A camera cart has four upright 28 mm tubes at 0, 90, 180 and 270 degrees on a 172 mm radius, and this piece ties their tops together and carries the isolated camera head, 380 N in a hard bump. Each tube ends against its underside beside a clamp with two M5 screws, 19 mm clockwise of the tube's centre and 11 mm in and out; on top stand eight isolator bars, one every 45 degrees from 0, 30 mm long radially and 12 mm wide, with M4 threads 9.5 mm in and out from the same radius. A stop button's bracket hangs below at 54 degrees on two M4 screws, 26 mm apart at 175 mm out, a small radio is taped on top at 157.5 degrees, and the middle must stay open for 250 mm; 40 a year.

All the joints sit on one circle, so the part is a flat ring: 380 mm outside, 310 mm inside, laser-cut from 5 mm 6061. The 35 mm band takes the 30 mm isolator bars, and the wide bore leaves the middle free.

Four isolators stand directly over the tubes, where a screw head would hold the ring off the tube's end. All sixteen isolator screws are therefore countersunk from below. The clamps and the button's bracket screw into threads in the ring, so no nuts are needed on top.

The isolators midway between tubes load it most, with 47 N each. Over a 243 mm span with free ends, that is 47 × 243 / 4 = 2.9 N m. Across the countersinks only 17 mm of width is left at the lower face; taking that width through the full 5 mm, on the safe side, gives 40 MPa.

The part in CadQuery (millimetres):

```python
"""Lower ring."""

import math

import cadquery as cq

POST_R = 172
CLAMP_SCREW = (-19, 11)
LOWER_RING_D = 380
LOWER_RING_BORE = 310
LOWER_RING_T = 5
ISOLATORS = 8
ISOLATOR_LOW_R = 172
BAR_SCREW = 9.5
BUTTON_ANGLE = 54
BUTTON_SCREWS = (13, 15)
CLEAR = {2.5: 2.9, 3: 3.4, 4: 4.5, 5: 5.5, 6: 6.6, 8: 9, 10: 10.5}
BOTH = (-1, 1)


def countersunk(part, m, radius, count):
    """A clearance hole for an ISO 10642 head."""
    return (
        part.faces("<Z")
        .workplane(origin=(0, 0, 0))
        .polarArray(radius, 0, 360, count)
        .cskHole(CLEAR[m], 2 * 1.12 * m, 90)
    )


ring = (
    cq.Workplane("XY")
    .circle(LOWER_RING_D / 2)
    .circle(LOWER_RING_BORE / 2)
    .extrude(LOWER_RING_T)
)

for s in BOTH:
    x, y = POST_R + s * CLAMP_SCREW[1], CLAMP_SCREW[0]
    ring = (
        ring.faces(">Z")
        .workplane(origin=(0, 0, 0))
        .polarArray(math.hypot(x, y), math.degrees(math.atan2(y, x)), 360, 4)
        .hole(5)  # tapped M5
    )

ring = (
    ring.faces(">Z")
    .workplane(origin=(0, 0, 0))
    .transformed(rotate=(0, 0, BUTTON_ANGLE - 90))
    .pushPoints([(s * BUTTON_SCREWS[0], LOWER_RING_D / 2 - BUTTON_SCREWS[1]) for s in BOTH])
    .hole(4)  # tapped M4
)

for s in BOTH:
    ring = countersunk(ring, 4, ISOLATOR_LOW_R + s * BAR_SCREW, ISOLATORS)

result = ring
```
